When a pick and place machine's camera rejects a component, the head drops it into this tray. The operator empties it with tweezers or a vacuum.

Datum: an M3 thread in the flat deck, at the tray's middle.
- To the left, a tape bank's end stands at -13.5 mm; to the right, a lamp board's edge at +13.5 mm.
- Toward the front, a table's edge is 39 mm away.
- The lowest part of the passing head is 31 mm above the deck.
- Parts are chips and packages up to 15 mm wide, released above the middle.
- Small chips must not bounce out or lodge in corners.
- No load beyond a careless hand.
- The fastener must not stand up inside.
- 400 a year.

For 400 small trays a year a mould isn't worth its price, and bending sheet would leave open corners where 0402 chips escape. I print the tray in PA12 powder, in one piece and without supports.

It is 22 mm wide in a 27 mm gap, so 2.5 mm stays free on each side. It is 40 mm long, because there is room in that direction. The walls are 1.5 mm thick, which leaves a mouth of 19 x 37 mm for parts up to 15 mm. At 20 mm high it stays 11 mm below the passing head, and the 17 mm depth inside keeps chips from bouncing out.

The upright inside corners have a 2.5 mm radius, so tweezers or a vacuum tip reach every chip. The floor is 3 mm thick, enough to sink the head of an M3 countersunk screw at the middle. Tumbling smooths the printed surface.

The model, in OpenSCAD:

```openscad
// Reject tray.

$fn = 96;
eps = 0.01;

M3_CLEAR = 3.4;  // ISO 273 medium

REJECT = [22, 40, 20];
w = REJECT[0];
length = REJECT[1];
high = REJECT[2];

// A hole down from the origin, with a chamfer of lead at the mouth.
module drill(d, depth, lead = 0) {
    translate([0, 0, -depth - eps])
        cylinder(d = d, h = depth + 2 * eps);
    if (lead > 0)
        translate([0, 0, -lead])
            cylinder(r1 = d / 2, r2 = d / 2 + lead + eps, h = lead + eps);
}

// For ISO 10642.
module countersink(m, clear, depth) {
    drill(clear, depth, lead = (2.24 * m - clear) / 2);
}

module pane(w, h, r) {
    offset(r = r)
        square([w - 2 * r, h - 2 * r], center = true);
}

difference() {
    linear_extrude(high)
        pane(w, length, 4);
    translate([0, 0, 3])
        linear_extrude(high)
            pane(w - 3, length - 3, 2.5);
    translate([0, 0, 3])
        countersink(3, M3_CLEAR, 3);
}
```
